A flaring tool forces a turning cone into the end of soft tube to open it to 45 degrees a side.

Datum: z = 0 at the end face of the screw that drives it, positive into the screw.

- The tubes have bores from about 3 mm up, and the largest flare is 19.7 mm across.
- The screw's end is 12.5 mm in diameter, with a socket 8 mm wide and 11.5 mm deep. The socket's mouth has a 0.6 mm chamfer, which clears a radius at the root of the shank.
- A 4 mm cross pin is pressed into the screw at z = 5.5. It may turn and retain the cone but must not carry the push.
- The push is up to 2.5 kN.
- On retraction the cone must stop under a 14 mm threaded hole.
- The surface must stay smooth for 10,000 flares, in damp and oil.
- 10,000 a year.

The working face is a 90 degree cone. Its tip is 1.6 mm across, so it enters the smallest bore. Its rim is 23 mm across, which leaves more than 1.5 mm beyond the largest flare all round.

Six shallow facets, each over 40 degrees of arc, leave six round lands between them. The lands roll the wall outward, where a plain cone would rub all the way round.

A collar 15.5 mm in diameter bears on the screw's end and carries the push. It is also wider than the 14 mm hole, so it stops the retraction. The shank is 7.95 mm in diameter and 10 mm long, and does not reach the socket's bottom. Its cross hole is 4.3 mm for the 4 mm pin, so the pin drives the cone without taking thrust.

Wear decides the material: 100Cr6 bearing steel, turned soft and hardened. Shank, cone and facets are then ground and chromed.

CAD program (OpenSCAD, mm):

```openscad
// Cone.

$fn = 96;

SLIP = 0.05;
// 90 degree cone, for 45 degree flares to SAE J533
CONE_D = 23;
CONE_RIM_H = 1.2;
CONE_TIP_D = 1.6;
COLLAR_D = 15.5;
COLLAR_H = 2;
// the round lands between the facets roll the tube's wall outward
FACETS = 6;
FACET_ARC = 40;
SOCKET_D = 8;
SHANK_L = 10;
CONE_PIN_Z = 5.5;
CONE_HOLE = 4.3;  // loose on the pin, so that the collar takes the thrust
CONE_BASE = -COLLAR_H - CONE_RIM_H;
CONE_APEX = CONE_BASE - CONE_D / 2;
FACET_SLOPE = atan(1 / cos(FACET_ARC / 2));

shank = (SOCKET_D - SLIP) / 2;
collar = COLLAR_D / 2;
rim = CONE_D / 2;
tip = CONE_TIP_D / 2;

// inner corner fillet, from the floor up to the wall at x
function fillet(x, z, r) =
    [for (a = [270:-7.5:180]) [x + r + r * cos(a), z + r + r * sin(a)]];

module cone() {
    rotate_extrude()
        polygon(concat(
            [
                [0, CONE_APEX + tip],
                [tip, CONE_APEX + tip],
                [rim, CONE_BASE],
                [rim, -COLLAR_H]
            ],
            fillet(collar, -COLLAR_H, 0.5),
            [
                [collar, -0.3],
                [collar - 0.3, 0]
            ],
            fillet(shank, 0, 0.5),
            [
                [shank, SHANK_L - 0.5],
                [shank - 0.5, SHANK_L],
                [0, SHANK_L]
            ]
        ));
}

module facet() {
    translate([0, 0, CONE_APEX])
        rotate([0, -FACET_SLOPE, 0])
            translate([0, -CONE_D / 2, -CONE_D / 4])
                cube([CONE_D, CONE_D, CONE_D / 4]);
}

module pin_hole() {
    translate([0, 0, CONE_PIN_Z])
        rotate([0, 90, 0])
            cylinder(d = CONE_HOLE, h = 2 * SOCKET_D, center = true);
}

difference() {
    cone();
    for (i = [0:FACETS - 1])
        rotate([0, 0, i * 360 / FACETS])
            facet();
    pin_hole();
}
```
